The right-hand control flap of a flying wing swings 20° up and down on adhesive film along its top front edge. Take the hinge line in the upper skin as datum, with x outward from the aircraft's centre, y aft and z up, in mm. The wing's rear face is upright at y=-0.8. The body ends at x=110 and a winglet stands at about x=470. There are two films, each 350 long: one lies over the gap and reaches back to y=12.5 on the flap's top, the other is folded up into the gap and lines the wing's rear face and the flap's front face. A control horn is glued underneath at x=265.5, y=22, with its seat at z=-8.8; its foot is 16 x 26 and its tang 2 x 22 x 5.5. The linkage pulls it at y=2, 13 below that seat, with 15.4 N when level and up to 19 N at full throw. The flap must be light, as it sits far aft. Production is 6,000 a year.

The flap is only 8 mm thick in front and 3 to 4 mm at the back, too thin to hollow out, so it is one solid piece of pressed foam. It runs from x=112 to 466, with a chord of 52 to 60 mm between its cut-off corners.

With the hinge on top, the lower front edge swings toward the wing when the flap goes down. The front face is therefore bevelled by 32 degrees, which leaves more than 10 at full throw. The top is level under the film so that it sticks flat, and behind it rises slightly, more toward the tip, for the reflex that a tailless wing needs.

A 20 x 30 mm pad underneath carries the horn's foot, and a slot takes its tang. With the flap level the horn's load is 15.4 N x 13 mm = 200 N·mm; on a 16 x 26 mm glue face that is 0.11 MPa, without counting the tang. At full throw it can reach about 0.2 MPa. At least 3 mm of foam remains above the slot.

The part in CadQuery (millimetres):

```python
"""Right elevon, the control flap, drawn at its place in the aircraft.

The origin is the tip of the nose; x runs out to the left, y aft, z up. The hinge line lies at y = 575, z = 9.8, and the flap at x = -112 to -466.
"""

import math
import cadquery as cq

HALF_SPAN = 475
HINGE_Y, HINGE_Z = 575, 10  # the hinge line runs straight across at this y; the wing's upper skin there, with the film TAPE_SINK lower
DRAFT, POCKET_DRAFT = 1, 2  # degrees, in the horn's slot, and on the flap's outline and the pad
GAP = 0.15
ROOT_X = 110
HINGE_GAP = 1.6
HINGE_BEVEL = 32
ELEVON = [(112, 586), (143, 636), (456, 628), (466, 606)]
ELEVON_RISE, ELEVON_EDGE, ELEVON_ROOT = (0.01, 0.12), 3, 8  # reflex at the loft's ends, about 40 beyond the flap's own; thickness behind and in front
HINGE_TAPE = (350, 25, 0.05)
TAPE_SINK = 0.2
SERVO_AT = (258, 505, 1)  # where the shaft leaves the case
ARM_T = 1.6
ARM_OUT = 2
ROD_BEND_R = 2.7
ROD_CROSS = 2
HORN_T = 2
HORN_SEAT = 1
HORN_FOOT_Y, HORN_FOOT, HORN_PAD = 597, (16, 26, 1.5), 2  # the stalled servo puts 0.11 MPa on the foot's glue with the flap level and about 0.2 at full throw, without the tang's help
HORN_TANG = (22, 5.5)
TAPE_Z = HINGE_Z - TAPE_SINK
ARM_X = SERVO_AT[0] + ARM_OUT + ARM_T / 2
ROD_SET = ROD_CROSS + ROD_BEND_R
HORN_X = ARM_X + ROD_SET


def tan(degrees):
    return math.tan(math.radians(degrees))


def oblong(x, y, width, length, play=0):
    a, b = width / 2 + play, length / 2 + play
    return [(x + a, y - b), (x + a, y + b), (x - a, y + b), (x - a, y - b)]


def grown(corners, by):
    """An anticlockwise outline, moved outward."""
    points = [cq.Vector(*p, 0) for p in corners]
    normals = [(b - a).normalized().cross(cq.Vector(0, 0, 1)) for a, b in zip(points, points[1:] + points[:1])]
    moved = [p + (m + n) * (by / (1 + m.dot(n))) for p, m, n in zip(points, normals[-1:] + normals, normals)]
    return [(p.x, p.y) for p in moved]


def drafted(corners, floor, mouth, radius=0, draft=POCKET_DRAFT, true_at=None):
    """A prism that widens from its floor to its mouth, and has the outline at its floor or at the height true_at."""
    level = floor if true_at is None else true_at
    outlines = []
    for z in (floor, mouth):
        by = (z - level) * math.copysign(tan(draft), mouth - floor)
        outline = cq.Wire.makePolygon([cq.Vector(x, y, z) for x, y in grown(corners, by)], close=True)
        if radius:
            outline = outline.fillet2D(radius + by, outline.Vertices())
        outlines.append(outline)
    return cq.Workplane(obj=cq.Solid.makeLoft(outlines, True))


def elevon_loft(section):
    """A straight loft that runs about 40 past the elevon at each end; section gives the corners (y, z) for a reflex."""
    start, end = ROOT_X - 40, HALF_SPAN + 30
    return (
        cq.Workplane("YZ", origin=(start, 0, 0))
        .polyline(section(ELEVON_RISE[0])).close()
        .workplane(offset=end - start)
        .polyline(section(ELEVON_RISE[1])).close()
        .loft(ruled=True)
    )


nose, crease, tail = HINGE_Y + HINGE_GAP / 2, HINGE_Y + HINGE_TAPE[1] / 2 + GAP, max(y for _, y in ELEVON)
plan = [(ELEVON[-1][0], nose - 10), *reversed(ELEVON), (ELEVON[0][0], nose - 10)]

# What lies under the elevon's upper skin, which is level under the tape and reflexed behind it
under_skin = elevon_loft(lambda rise: [
    (nose - 40, -40),
    (tail + 40, -40),
    (tail + 40, TAPE_Z + (tail + 40 - crease) * rise),
    (crease, TAPE_Z),
    (nose - 40, TAPE_Z),
])

# The tub that shapes its other faces
tub = elevon_loft(lambda rise: [
    (nose - 10 * tan(HINGE_BEVEL), TAPE_Z + 10),
    (nose + ELEVON_ROOT * tan(HINGE_BEVEL), TAPE_Z - ELEVON_ROOT),
    (tail + 1, TAPE_Z + (tail - crease) * rise - ELEVON_EDGE),
    (tail + 1, TAPE_Z + 10),
])
pad = drafted(oblong(HORN_X, HORN_FOOT_Y, *HORN_FOOT[:2], HORN_PAD), HORN_SEAT, TAPE_Z - 1, HORN_PAD)
slot = drafted(oblong(HORN_X, HORN_FOOT_Y, HORN_T, HORN_TANG[0], 0.1), HORN_SEAT + HORN_TANG[1] + 0.1, 0, draft=DRAFT)
tub = tub.intersect(drafted(plan, -10, 30, true_at=HINGE_Z)).union(pad).cut(slot)

result = tub.intersect(under_skin).mirror("YZ")
```
